Here is the sitting surface of a folding armchair. It hangs between two rails and also stops the frame from opening further, so its width matters.

Datum is the middle of the seat. The rails are 25 mm round, run fore and aft, and have their axes 203.5 mm to either side. They're staggered: the right one is straight from 179.5 mm in front to 153.5 mm behind, the left one the other way round. Beyond that they bend down at 56 mm radius. The seat has to be fed round these bends at assembly, and must come off the rails nearly level with their axes.

Bought webbing, 40 x 0.5 mm, will be folded over the front and rear edges and shares the load. Rated load is 1,000 N, proof 1,500 N, when the pull across the seat is 2.3 kN. Sun, rain, wet swimwear. 50,000 a year.

Cloth gives a soft seat that folds with the frame. I choose coated 600D polyester, 0.5 mm thick, which stands rain. It is die-cut as a plain rectangle, and each side is turned under into a sleeve and sewn. Straight edges let the webbing be folded on without notches.

The sleeves have an inside radius of 15 mm on a rail of 12.5 mm, so they pass the bends. That room also matters in use: at 345 mm depth the cloth runs 19 mm onto the bend at two corners.

A taut sleeve bears on the outside of its rail. That puts the sleeves' outer faces 434.5 mm apart, which sets how far the frame opens. At proof load the pull averages 2,300/345 = 6.7 N per mm of depth, before the webbing takes its share. Each seam is a 20 mm lap, wide enough for three rows of stitches.

The part in CadQuery (millimetres):

```python
"""Seat."""

from math import cos, radians, sin
import cadquery as cq

TUBE = 25
OPEN = 35.5
TO_CROSSING = 300
TO_RAIL = 550
CLOTH = 0.5
CREASE = 2  # radius where a sleeve leaves its seam
LAP = 20  # seam behind each sleeve, with three rows of stitches
SEAT_DEPTH, SEAT_SLOPE = 345, 26
SLEEVE = 15  # inside radius, roomy enough to run onto the bends
TAPE_PRESSED = 0.3  # between a tube and the taut cloth
TO_SLEEVE = TO_RAIL + TUBE / 2 + TAPE_PRESSED - SLEEVE  # a taut sleeve bears on the outside of its rail
SEAT_HALF = (TO_SLEEVE - TO_CROSSING) * cos(radians(OPEN))
PLY = CLOTH / 2  # from a seam's middle to the middle of a ply


def loop(radius, slope):
    """A drop-shaped loop of cloth: how far its seam lies from its centre."""
    a, r = radians(slope), radius + CLOTH / 2
    return (r + CREASE - (PLY + CREASE) * cos(a)) / sin(a)


def loop_side(sketch, x, radius, crease, slope):
    """One side of the cloth round a loop centred at x, from the seam's upper ply to its lower one."""
    a = radians(slope)
    seam = x - loop(SLEEVE, slope)
    height = PLY + CREASE  # of the crease's centre

    def on_crease(angle):
        return seam + crease * sin(angle), height - crease * cos(angle)

    (mid_x, mid_z), (end_x, end_z) = on_crease(a / 2), on_crease(a)
    top_x, top_z = x - radius * sin(a), radius * cos(a)
    return (
        sketch.threePointArc((mid_x, mid_z), (end_x, end_z))
        .lineTo(top_x, top_z)
        .threePointArc((x + radius, 0), (top_x, -top_z))
        .lineTo(end_x, -end_z)
        .threePointArc((mid_x, -mid_z), (seam, crease - height))
    )


thick = CLOTH
rear = SEAT_DEPTH / 2
seam_end = SEAT_HALF - loop(SLEEVE, SEAT_SLOPE)

# the upper ply leads on to the middle of the seat
outline = (
    cq.Workplane("XZ", origin=(0, rear, 0))
    .moveTo(0, 0)
    .lineTo(0, thick)
    .lineTo(seam_end, thick)
)
outline = (
    loop_side(outline, SEAT_HALF, SLEEVE + thick, CREASE - thick / 2, SEAT_SLOPE)
    .lineTo(seam_end - LAP, -thick)
    .lineTo(seam_end - LAP, 0)
    .close()
)

# inside of the sleeve
outline = outline.moveTo(seam_end, 0)
outline = loop_side(outline, SEAT_HALF, SLEEVE, CREASE + thick / 2, SEAT_SLOPE).close()

half = outline.extrude(SEAT_DEPTH)
result = half.union(half.mirror("YZ"))
```
